- Holds a touch screen, a card reader and two status lamps on a cabinet door, and backs the plastic fascia in front of them.
- Datum: the door's centreline, and the ground.
- It stands on the door's steel face, round a window 492 mm wide and 450 mm high, centred at 1385 mm. All units go in from behind.
- Water can run down behind the fascia. Separate 1.5 mm steel plates, welded in 3 mm from each open end, keep it out of the window.
- The fascia's back lies 44 mm ahead of that face and is flat to 298 mm each side. Foam tape 2 mm thick goes between.
- Screen: 1.2 kg, glass 230 x 132 mm, middle at 1400 mm; fixing points 128 mm sideways and 60 mm up and down from it.
- Reader: face 90 x 60 mm, middle at 1200 mm; points 56 mm sideways. Metal in front would block its radio field.
- Lamps: lenses 172 x 18 mm, middles 138 mm each side at 1280 mm; points 96 mm sideways.
- Screen and lamps need flat seal seats 5 mm wide.
- Outdoors; 800 a year.

Screen, reader and lamps must line up with one another and with the fascia's openings. I put all their openings in one sheet, so that a single laser cut sets the spacing.

The sheet is 1.5 mm steel DC01, bent to a hat section 540 mm long and powder coated after welding to the door. It is 42 mm high, which with 2 mm of tape fills the 44 mm to the fascia. Its crown is 470 mm high and spans the door's 450 mm window, so the 18 mm feet land on solid sheet, 10 mm beyond the edge. The two bent walls stiffen the crown where users press the screen.

Each opening is 1 mm larger than the face that passes it, or 0.5 mm all round. The flat crown round them gives the seals their seat. The reader gets an opening of 91 x 61 mm, because steel would shield it.

Ten 4 mm holes take press-in studs, onto which the units are pushed from behind.

The part in FreeCAD (millimetres):

```python
"""Screen carrier: x runs to the right as seen from the front, y up from 1385 above the ground, z forward from the door's steel face."""

import math

import FreeCAD as App
import Part
from FreeCAD import Vector

Z = Vector(0, 0, 1)
BOTH = (-1, 1)  # left, right
RETURN = 25
FRONT_X = 494
FASCIA_X = 566
FASCIA_T = 3
BEARER_T = 1.5
TAPE_T = 2
CARRIER_Z = 1385
CARRIER_W = 540
CARRIER_H = 470
SCREEN_Z, SCREEN_GLASS, SCREEN_STUDS = 1400, (230, 132), [(a * 128, b * 60) for a in BOTH for b in BOTH]
READER_Z, READER_FACE, READER_STUDS = 1200, (90, 60), [(-56, 0), (56, 0)]  # within a seated user's reach of 1220
LAMPS, LAMP_FACE, LAMP_STUDS = [(s * 138, 1280) for s in BOTH], (172, 18), [(-96, 0), (96, 0)]


def about(centre, points):
    return [(centre[0] + u, centre[1] + v) for u, v in points]


def symmetric(points):
    """Half an outline, followed by its mirror image in the first coordinate."""
    return points + [(-u, v) for u, v in reversed(points)]


def outline(points):
    """A face through corners (u, v) or (u, v, radius); rounded corners are square ones."""
    corners = [Vector(*p[:2]) for p in points]
    ends, arcs = [], []
    for i, p in enumerate(corners):
        if len(points[i]) > 2:
            radius = points[i][2]
            a = (corners[i - 1] - p).normalize() * radius
            b = (corners[(i + 1) % len(corners)] - p).normalize() * radius
            middle = p + (a + b) * (1 - math.sqrt(0.5))
            ends.append((p + a, p + b))
            arcs.append([Part.Arc(p + a, middle, p + b).toShape()])
        else:
            ends.append((p, p))
            arcs.append([])
    edges = []
    for i, arc in enumerate(arcs):
        edges.append(Part.makeLine(ends[i - 1][1], ends[i][0]))
        edges += arc
    return Part.Face(Part.Wire(edges))


def fold(points, t, length):
    """A folded sheet: one face runs through the points, the metal lies to their left."""
    r, line = t, [Vector(*p) for p in points]
    normals = [Z.cross(b - a).normalize() for a, b in zip(line, line[1:])]
    near, far = [], []
    for p, before, after in zip(line, normals[:1] + normals, normals + normals[-1:]):
        q, turn = p + (before + after) * (t / (1 + before.dot(after))), before.cross(after).z
        radii = ((), ()) if abs(turn) < 1e-9 else ((r + t,), (r,)) if turn > 0 else ((r,), (r + t,))
        near.append((p.x, p.y, *radii[0]))
        far.append((q.x, q.y, *radii[1]))
    return outline(near + far[::-1]).extrude(Z * length)


def hat(crown, depth, foot, t, length):
    """A hat section along x, with its feet on z = 0."""
    section = fold(symmetric([(crown / 2 + foot, t), (crown / 2, t), (crown / 2, depth)]), t, length)
    # sketch plane (y, z), facing +x
    section.Placement = App.Placement(Vector(-length / 2, 0, 0), App.Rotation(Vector(1, 1, 1), 120))
    return section


def holes(d, depth, at):
    return [Part.makeCylinder(d / 2, depth, Vector(x, y, 0)) for x, y in at]


def windows(w, h, depth, r, at):
    corners = [(-w / 2, -h / 2), (w / 2, -h / 2), (w / 2, h / 2), (-w / 2, h / 2)]
    return [outline([(u, v, r) for u, v in about(centre, corners)]).extrude(Z * depth) for centre in at]


FASCIA_WINDOWS = [(SCREEN_GLASS[0] + 1, SCREEN_GLASS[1] + 1, 3.5, [(0, SCREEN_Z)]), (LAMP_FACE[0] + 1, LAMP_FACE[1] + 1, 9, LAMPS)]
BEARER_H = FASCIA_X - FASCIA_T - TAPE_T - FRONT_X - RETURN
CARRIER_STUDS = about((0, SCREEN_Z), SCREEN_STUDS) + about((0, READER_Z), READER_STUDS) + [p for at in LAMPS for p in about(at, LAMP_STUDS)]
CARRIER_WINDOWS = [*FASCIA_WINDOWS, (READER_FACE[0] + 1, READER_FACE[1] + 1, 2, [(0, READER_Z)])]

cutters = holes(4, BEARER_H + 1, about((0, -CARRIER_Z), CARRIER_STUDS))
for w, h, r, at in CARRIER_WINDOWS:
    cutters += windows(w, h, BEARER_H + 1, r, about((0, -CARRIER_Z), at))

result = hat(CARRIER_H, BEARER_H, 18, BEARER_T, CARRIER_W).cut(cutters)
Part.show(result)
```
